A gearmotor drives a wheel by chain, and the chain must be tightened by moving the motor. Design the piece that joins the motor to the frame.

Datum: the gearhead's shaft axis and mounting face; +x toward the wheel's axle, y up, z out of the face; mm.

- Gearhead: 80 square, pilot 40 diameter and 3 high, four M6 threads on a 70 circle at 45°.
- The piece slides flat on the frame's inner wall: 3 away from the axle, 1 toward it.
- M6 screws come through slots in that wall at (±12, 34) and (−6, −34) and must find threads.
- An M5 jack screw runs along x at y 7, z −16, from the frame's end wall, whose inner face is at x −57 before any adjustment.
- Chain pull: 340 N rated, 680 N peak.
- Adjusted in service with a hex key, wheel in place.
- Two per vehicle, 400 a year.

Because the outer face slides on the wall, nothing may stand proud of it. The plate is 6 mm S235, thick enough to countersink the gearhead's four M6 screws flush and to tap M6 for the clamping screws. It is laser-cut, bent and zinc-plated.

The body is 80 × 82 mm with a 40.3 mm hole, which centres on the gearhead's pilot. Three tapped holes match the slots. At only 5 kN a screw and a friction of 0.15 they hold 3 × 5,000 × 0.15 = 2,250 N, against 680 N of chain pull.

A 20 mm wide tab bends back beside the gearhead, 8 mm clear of it, and carries the M5 thread. The jack screw therefore pulls the plate directly and no separate block is needed. The tab's outer face lies at x −54, so the 3 mm left to the end wall are exactly the travel wanted as the chain wears.

The part in CadQuery (millimetres):

```python
"""Motor plate."""

import cadquery as cq

WALL = 6
SIDE_X = 70
MOTOR_Z = 73
MOTOR_SIZE = 80
MOTOR_PILOT = 40
MOTOR_PCD = 70
MOTOR_X, MOTOR_CLAMPS = SIDE_X - WALL, [(-12, 34), (12, 34), (-6, -34)]  # each motor sits on a plate that slides; its screws lie outside chain and tyre
JACK_X, JACK_Z, JACK_TAB = 48, 80, 20  # a screw through the frame's end draws the plate by its tab
CLEAR = {3: 3.4, 4: 4.5, 5: 5.5, 6: 6.6, 8: 9}
SUNK_HEAD = 2.24  # ISO 10642 head, in diameters

half, r, tab_y, tab_z = MOTOR_SIZE / 2, 8, JACK_Z - MOTOR_Z, JACK_X - MOTOR_X
out = -half - r - WALL

tab = (
    cq.Workplane("XZ", origin=(0, tab_y, 0))
    .moveTo(0, WALL)
    .lineTo(-half, WALL)
    .tangentArcPoint((out, -r), relative=False)
    .lineTo(out, tab_z - 10)
    .lineTo(out + WALL, tab_z - 10)
    .lineTo(out + WALL, -r)
    .tangentArcPoint((-half, 0), relative=False)
    .lineTo(0, 0)
    .close()
    .extrude(JACK_TAB / 2, both=True)
)

plate = (
    cq.Workplane("XY")
    .box(MOTOR_SIZE, MOTOR_SIZE + 2, WALL, centered=(True, True, False))
    .edges("|Z")
    .fillet(6)
    .union(tab)
    .faces(">Z")
    .workplane(origin=(0, 0, WALL))
    .hole(MOTOR_PILOT + 0.3)
    .polarArray(MOTOR_PCD / 2, 45, 360, 4)
    .cskHole(CLEAR[6], round(SUNK_HEAD * 6 + 0.04, 1), 90)
    .pushPoints(MOTOR_CLAMPS)
    .hole(6)
    .faces("<X")
    .workplane(origin=(out, tab_y, tab_z))
    .hole(5, WALL)
)

result = plate
```
